A disc filter keeps aerosol and overflow out of a laboratory's vacuum line, and this is its half on the vacuum side, against which the air presses the membrane with up to 1 bar. The membrane is PTFE on a PP backing, 57 mm across and 0.2 mm thick, with 53 mm of it left free for air; from the membrane's far face, which lies 0.16 mm from this half's once welded, the other half, also PP, reaches 1.9 mm over this one with a rim of 64 mm outside and 60 mm bore, which opens to 61 mm over its last 0.7 mm. The two are closed for good and the filter is changed whole. A hose of 6 or 10 mm bore leads on from the middle, the clear bore there must be at least 4 mm, steam at 121 °C comes after use, and the aspirators built each year need 3,000.

At 1 bar the membrane pushes with 0.1 × π/4 × 53² = 221 N, so it needs close support. Radial ribs 0.9 mm wide carry it: 12 near the middle, 24 from a radius of 10 mm and 48 from 17 mm. Outside the open middle, which is 8 mm across, no gap between them is wider than about 4.3 mm, and air flows between them to the hub.

PP bears the steam and welds to the backing and to the other half, which are PP too. For the membrane, a ridge 0.4 mm high is moulded on a 55 mm circle and melts into the backing by ultrasound. For the rim, a spigot is moulded 60.5 mm across. It overlaps the 60 mm bore by 0.25 mm all round, and this melts into a continuous shear joint.

The barb has crests of 7.4 and 11 mm for the two hoses, and a bore of 4.2 mm at its tip.

It is injection moulded: the core forms ribs, ridge and bore, and two slides close round the barb.

The model shows the half as moulded, because the mould is cut from it: with the shape that is left after welding, without a ridge and with a spigot only 60 mm across, neither weld would have anything to melt. The ridge is 0.8 mm wide at its foot and 0.6 mm high from there, in a well 1.2 mm wide and 0.2 mm deep that takes its melt, so that 0.4 mm of it stands out of the face. The spigot runs straight at 60.5 mm from its end to the flange, 2.1 mm behind the face under the membrane.

The model, in FreeCAD:

```python
"""Filter outlet, drawn as moulded: the ridge under the membrane and the spigot's overlap melt when it is welded."""

import math

import FreeCAD as App
import Part
from FreeCAD import Vector

BARB_6 = 7.4
BARB_10 = 11
FILTER_D = 64
FILTER_T = 3.5
FILTER_BARB = 32
FILTER_STEP = 20
MEMBRANE_D = 57
MEMBRANE_GAP = 0.16
FILTER_ROOM = 53
FILTER_SEAM, FILTER_RIBS = 60, [(12, 4, 0), (12, 10, 15), (24, 17, 7.5)]  # ribs: count, inner radius, first angle
SHEAR = 0.25                                                # what melts in an ultrasonic weld: a shear joint's overlap
RIDGE = 0.4                                                 # and an energy director's height
# An energy director in section (across, into the face): it stands in a well, which its melt fills
WELL, DIRECTOR = [(-0.6, -RIDGE), (0.6, -RIDGE), (0.6, RIDGE / 2), (-0.6, RIDGE / 2)], [(0, -RIDGE), (0.5, 0.35), (-0.5, 0.35)]


def turned(*points):
    """Revolves the outline (radius, height) about Z; a third number rounds that corner."""
    corners = [Vector(p[0], 0, p[1]) for p in points]
    edges, end = [], corners[-1]
    for i, p in enumerate(points):
        corner = corners[i]
        if len(p) > 2:
            back = (corners[i - 1] - corner).normalize()
            ahead = (corners[(i + 1) % len(corners)] - corner).normalize()
            half_angle = back.getAngle(ahead) / 2
            reach = p[2] / math.tan(half_angle)
            start = corner + back * reach
            middle = corner + (back + ahead).normalize() * (p[2] / math.sin(half_angle) - p[2])
            edges.append(Part.makeLine(end, start))
            end = corner + ahead * reach
            edges.append(Part.Arc(start, middle, end).toShape())
        else:
            edges.append(Part.makeLine(end, corner))
            end = corner
    return Part.Face(Part.Wire(edges)).revolve(Vector(0, 0, 0), Vector(0, 0, 1), 360)


def barbs(crest, z0, z1, count, depth=0.5):
    step = (z1 - z0) / count
    return [p for i in range(count) for p in ((crest / 2 - depth, z0 + i * step), (crest / 2, z0 + i * step))] + [(crest / 2 - depth, z1)]


def make_filter_half(rim, grid):
    """z = 0 is the membrane; rim is the outline of the half's edge, and grid its ribs."""
    # raised rim and hub; stepped barb for hose of 6 to 10 bore
    room, face = FILTER_ROOM / 2, FILTER_T - 0.6
    half = turned((room, 0), *rim, (room + 1.5, FILTER_T), (room + 1, face), (14, face + 0.5), (13.5, FILTER_T + 0.5), (5.6, FILTER_T + 0.8, 1), (5.3, 10), (4.5, 10),
                  *barbs(BARB_10, 12, FILTER_STEP - 1, 2, 0.9), (3.2, FILTER_STEP), *barbs(BARB_6, FILTER_STEP + 2, FILTER_BARB, 2),
                  (2.1, FILTER_BARB), (2.25, FILTER_STEP - 1), (3.2, FILTER_STEP - 4), (3.4, 2), (room, 1))
    ribs = []                                               # ribs carry the membrane
    for count, inner, first in grid:
        rib = Part.makeBox(room + 0.5 - inner, 0.9, 2.2, Vector(inner, -0.45, 0))
        for i in range(count):
            ribs.append(rib.rotated(Vector(0, 0, 0), Vector(0, 0, 1), first + i * 360 / count))
    return half.fuse(ribs).removeSplitter()


edge, seam, seat = FILTER_D / 2, FILTER_SEAM / 2, MEMBRANE_D / 2 + 0.3
moulded = [(seam + SHEAR, -MEMBRANE_GAP), (seam + SHEAR, 2.1)]
# its spigot melts into the inlet half as a shear joint
outlet = make_filter_half([(seat, 0), (seat, -MEMBRANE_GAP), *moulded, (edge, 2.2), (edge, FILTER_T, 0.5)], FILTER_RIBS)
# a ridge all round melts into the membrane's backing
well, ridge = [turned(*[((FILTER_ROOM + MEMBRANE_D) / 4 + r, z) for r, z in section]) for section in (WELL, DIRECTOR)]
outlet = outlet.cut(well).fuse(ridge)

result = outlet
Part.show(result)
```
